- Floor plate of the pulley head on top of a lift mast.
- Datum: the mast's front face and centre line; y to the rear.
- Stands on a 10 mm mast flange, 220 mm wide, from y = -28 to 172, screwed from below: four M12 at x = ±88, y = -5 and 125.
- Carries two welded cheeks, 10 mm thick, outer faces at x = ±60, y = 15 to 265. Their pulley's axis is at y = 175 and presses down with up to 11 kN.
- A belt 50 mm wide passes through at y = 100 and 250, two cables at y = 40.
- Also holds two M8 buffers (x = ±78, y = 258), a governor with two M8 screws (x = -97, y = 186 and 220) and a limit switch with two M5 screws (x = ±14, y = 335).
- A 40 x 12 mm tab on the carriage rises through at y = 286. The slack-belt switch on its front, 30 mm wide, from y = 264 to 280, is still 13 mm below this plate when the carriage meets the buffers, which are 40 mm high.
- 40 a year.

Openings and threads crowd this plate, so the layout comes first. I give it the flange's 220 mm width and run it back to y = 348, just past the switch. One window, 66 x 177 mm, lets both belt runs through with 8 mm at each edge. A 30 mm hole takes the cables in a grommet. The tab alone needs only a 52 x 24 mm slot, but that would leave 10 mm of plate between slot and window, and the slack-belt switch would strike this strip once the buffers are squeezed by 13 mm. So the slot runs forward into the window at its full 52 mm width, which leaves the switch 11 mm at each side.

The pulley's axis lies only 3 mm behind the flange's edge, so its 11 kN goes almost straight down and hardly pulls on the front screws. The welded cheeks stiffen the plate along the window. That leaves the threads to set the thickness: 12 mm gives M12 one full diameter.

S355 welds well to the cheeks. The laser cuts the outline and openings; the threads are drilled in a jig.

CAD program (CadQuery, mm):

```python
"""Head base."""

import cadquery as cq

CLEARANCE = {3: 3.4, 4: 4.5, 5: 5.5, 6: 6.6, 8: 9, 10: 11, 12: 13.5, 16: 17.5}
KR35_D = 35
MAST_FRONT = 450
GUIDE_W = 120
FOOT_W = 220
CABLE_WAY_Y = 490
CABLE_WAY_D = 30
HEAD_T = 12
BELT_W = 50
BELT_LAND = 75.5
HOIST_Y = 625
FRAME_TUBE = 60
FRAME_Y = (772, 1360)
BACK_T = 12
BACK_Y = FRAME_Y[0] - FRAME_TUBE / 2 - BACK_T
ROLLER_PLAY = 0.1
CHEEK_X = (GUIDE_W + KR35_D) / 2 + ROLLER_PLAY
ROPE_X = -124
GOVERNOR_FOOT = (-38, -16)
SENSOR_TIP = 27
SWITCH_T = 2
SWITCH_GAP = 2
SWITCH_BACK = SWITCH_GAP + SENSOR_TIP - SWITCH_T  # from what a switch senses to its bracket
TAB_W = 40
TOP_SWITCH_Y = BACK_Y + BACK_T + SWITCH_BACK


def grid(xs, ys):
    """Points in the plate's frame, from y given in the mast's."""
    return [(x, y - MAST_FRONT) for x in xs for y in ys]


def pair(half, middle=0):
    return (middle - half, middle + half)


def oblong(width, ys, radius):
    """A block as thick as the plate, across its middle, with rounded corners."""
    return (
        cq.Workplane("XY", origin=(0, sum(ys) / 2, 0))
        .rect(width, ys[1] - ys[0])
        .extrude(HEAD_T)
        .edges("|Z")
        .fillet(radius)
    )


def holes(d, points):
    return cq.Workplane("XY").pushPoints(points).circle(d / 2).extrude(HEAD_T)


# A plate across the mast, with the ways for the belt's two runs and for the head's cables.
belt = HOIST_Y - BELT_LAND - MAST_FRONT
tab_slot = (HOIST_Y - MAST_FRONT, BACK_Y + 1.5 * BACK_T - MAST_FRONT)  # open to the window, for the slack-belt switch

base = (
    oblong(FOOT_W, (-28, 348), 12)
    .cut(oblong(BELT_W + 16, (belt - 13, belt + 2 * BELT_LAND + 13), 8))
    .cut(holes(CABLE_WAY_D, [(0, CABLE_WAY_Y - MAST_FRONT)]))
    .cut(holes(12, grid(pair(88), (445, 575))))  # head bolts
    .cut(holes(8, grid(pair(CHEEK_X), [BACK_Y - 22])))  # top buffers
    .cut(holes(CLEARANCE[8], grid([ROPE_X - sum(GOVERNOR_FOOT) / 2], (636, 670))))  # governor bolts
    .cut(oblong(TAB_W + 12, tab_slot, 4))
    .cut(holes(5, grid(pair(14), [TOP_SWITCH_Y + 16])))  # switch bolts
)

result = base
```
